The last side sheet of a switchgear row has a busbar opening, and this cover closes it and finishes the rear part of the row's end; 80 are needed a year. Measured back from the front edge of the neighbouring cover, that neighbour ends at 500 mm, and the opening lies between 560 and 950 mm on one row and between 650 and 1,040 mm on the other, from 930 to 1,630 mm above the floor. The neighbour's face stands 98 mm out from the sheet, both end 2,100 mm above the floor, and people and trolleys pass close by.

One cover has to suit both rows, so it must close everything from 560 to 1,040 mm. I make it 588 mm wide, from 501 to 1,089 mm, which laps the openings by at least 49 mm and leaves a 1 mm gap to the joint line with the neighbour.

It is a tray of 2 mm mild steel, laser-cut and folded. Four flanges, 98 mm deep, bring its face flush with the neighbouring cover. They also stiffen the tall face against knocks, and their edges meet the side sheet for tack welds. The corners are relieved so that the four folds don't collide.

The foot stays 20 mm above the floor, clear of dirt and unevenness, and the top is level with the row at 2,100 mm. Paint follows after welding.

CAD program (FreeCAD, mm):

```python
"""Rear end cover.

x runs from the cover's middle, which lies 795 mm behind the front edge of the neighbouring cover,
y from its outer face toward the side sheet, and z up from the floor.
"""

from math import sqrt
import FreeCAD as App
import Part
from FreeCAD import Vector

HEIGHT = 2100
SHEET = 2
END_DEPTH = 98
END_REAR = 590
END_FOOT = 20


def folded(a, b, depth, t):
    """The section of sheet t thick from a to b with a flange at each end, bent to the inside radius t."""
    radius = 2 * t  # outside the bend

    def line(p, q):
        return Part.makeLine(Vector(*p), Vector(*q))

    def bend(u, side, r):
        """The arc about (u, radius), from the flange to the web."""
        k = r / sqrt(2)
        return Part.Arc(Vector(u + side * r, radius), Vector(u + side * k, radius - k),
                        Vector(u, radius - r)).toShape()

    edges = [
        line((a, depth), (a, radius)),
        bend(a + radius, -1, radius),
        line((a + radius, 0), (b - radius, 0)),
        bend(b - radius, 1, radius),
        line((b, radius), (b, depth)),
        line((b, depth), (b - t, depth)),
        line((b - t, depth), (b - t, radius)),
        bend(b - radius, 1, t),
        line((b - radius, t), (a + radius, t)),
        bend(a + radius, -1, t),
        line((a + t, radius), (a + t, depth)),
        line((a + t, depth), (a, depth)),
    ]
    return Part.Face(Part.Wire(edges))


def make_tray(u0, u1, v0, v1, depth, t):
    """A panel with its face on the XZ plane and four flanges behind it, relieved at the corners."""
    relief = 3 * t
    sides = folded(u0, u1, depth, t)
    sides.translate(Vector(0, 0, v0 + relief))
    sides = sides.extrude(Vector(0, 0, v1 - v0 - 2 * relief))

    ends = folded(v0, v1, depth, t)
    ends.Placement = App.Placement(Vector(u0 + relief, 0, 0), App.Rotation(Vector(0, 1, 0), -90))
    ends = ends.extrude(Vector(u1 - u0 - 2 * relief, 0, 0))
    return sides.fuse(ends).removeSplitter()


width = END_REAR

panel = make_tray(1 - width / 2, width / 2 - 1, END_FOOT, HEIGHT, END_DEPTH, SHEET)

result = panel
Part.show(result)
```
